The rear of a small motor carries two bare solder tabs. The motor will lie in a bed of softened thermoplastic inside a gamepad, and this cover keeps the bed and fingers off the tabs.
- Motor can: Ø16 mm, with at least 10 mm of its rear free to hold on to.
- Tabs: 11.5 mm apart, 2 mm wide, standing 7 mm out of the rear face. A short stub of shaft turns between them, 5 mm out.
- Two Ø0.6 mm leads, already soldered on, loop over to one side and run forward along the can.
- It is pushed on last, by hand, and comes off by hand for a motor change. No screws: the can has no holes at the rear.
- Room: 11 mm from the motor's axis, and 13 mm beyond its rear face.
- 20 a year.

With nothing to screw to, the cap has to grip the can itself. It is printed in clear resin, mouth up, so that no support marks the bore.

The skirt's bore is 15.7 mm, 0.3 under the can. A closed ring would have to stretch, so a 2.6 mm slot runs the whole length of the cap and on to the middle of its floor. The skirt then opens like a spring clip, at an estimated 10 MPa. The same slot lets the soldered leads out to the side. But it also leaves the tab on that side open to the bed: the tab is 2 mm wide and stands right behind the slot, only 1.8 mm below the nose's surface, and softened plastic pressed in there could reach the turning shaft too. So the cap alone doesn't keep the bed out: once it is on, and before the motor is bedded, a 35 mm strip of 10 mm polyimide tape closes the slot over the leads, from the mouth to past the slot's end in the floor. It laps about 3 mm onto the cap on each side of the slot, and for a motor change it is peeled off before the cap is pulled. The mouth flares to 16.2 mm, so it starts over the can by hand.

The skirt covers 8.5 mm of the motor. Behind it the bore steps down to 13.9 mm, and that shoulder stops the cap on the motor's rear edge. The nose leaves 10.6 mm of depth for the 7 mm tabs and the loop of the leads. Its wall is 0.7 mm thick, and the whole cap stands 11.3 mm beyond the motor.

The part in build123d (millimetres):

```python
"""Motor cap. Stepped cap over the terminals; the slot along its +Y side passes the leads and lets the skirt spring onto the can. The mouth is at z = 0, and the motor's rear face comes at z = CAP_GRIP."""

from build123d import *

MOTOR_D = 16
CAP_D, CAP_SKIRT, CAP_NOSE_D, CAP_LENGTH, CAP_WALL = 17.4, 10, 15.3, 19.8, 0.7
CAP_GRIP = 8.5
CAP_BORE = 15.7  # slit to the middle of its floor, the cap is a spring clip: it opens 0.3 on the can at 10 MPa, and holds by 3 N
LEAD_WAY = 2.6  # slot for the motor's leads; 10 mm polyimide tape closes it once the cap is on, before the motor is bedded
PRINT_PLAY = 0.2
LEAD_IN = 0.3


def turned_section(*corners):
    """Half section of a round piece about Z, from (diameter, z) corners."""
    with BuildSketch(Plane.XZ) as section:
        with BuildLine():
            Polyline(*((d / 2, z) for d, z in corners), close=True)
        make_face()
    return section.sketch


nose_bore, floor = CAP_NOSE_D - 2 * CAP_WALL, CAP_LENGTH - CAP_WALL
with BuildPart() as cap:
    revolve(turned_section(
        (MOTOR_D + PRINT_PLAY, 0), (CAP_D, 0), (CAP_D, CAP_SKIRT), (CAP_NOSE_D, CAP_SKIRT), (CAP_NOSE_D, CAP_LENGTH), (0, CAP_LENGTH),
        (0, floor), (nose_bore, floor), (nose_bore, CAP_GRIP), (CAP_BORE, CAP_GRIP), (CAP_BORE, 2 * LEAD_IN)), Axis.Z)
    rims = cap.edges().filter_by(GeomType.CIRCLE)
    fillet([rims.filter_by_position(Axis.Z, z, z).sort_by(SortBy.RADIUS)[-1] for z in (CAP_SKIRT, CAP_LENGTH)], CAP_WALL)
    with BuildSketch():
        SlotCenterPoint((0, CAP_D / 2), (0, 0), LEAD_WAY)
    extrude(amount=CAP_LENGTH, mode=Mode.SUBTRACT)

result = cap.part
```
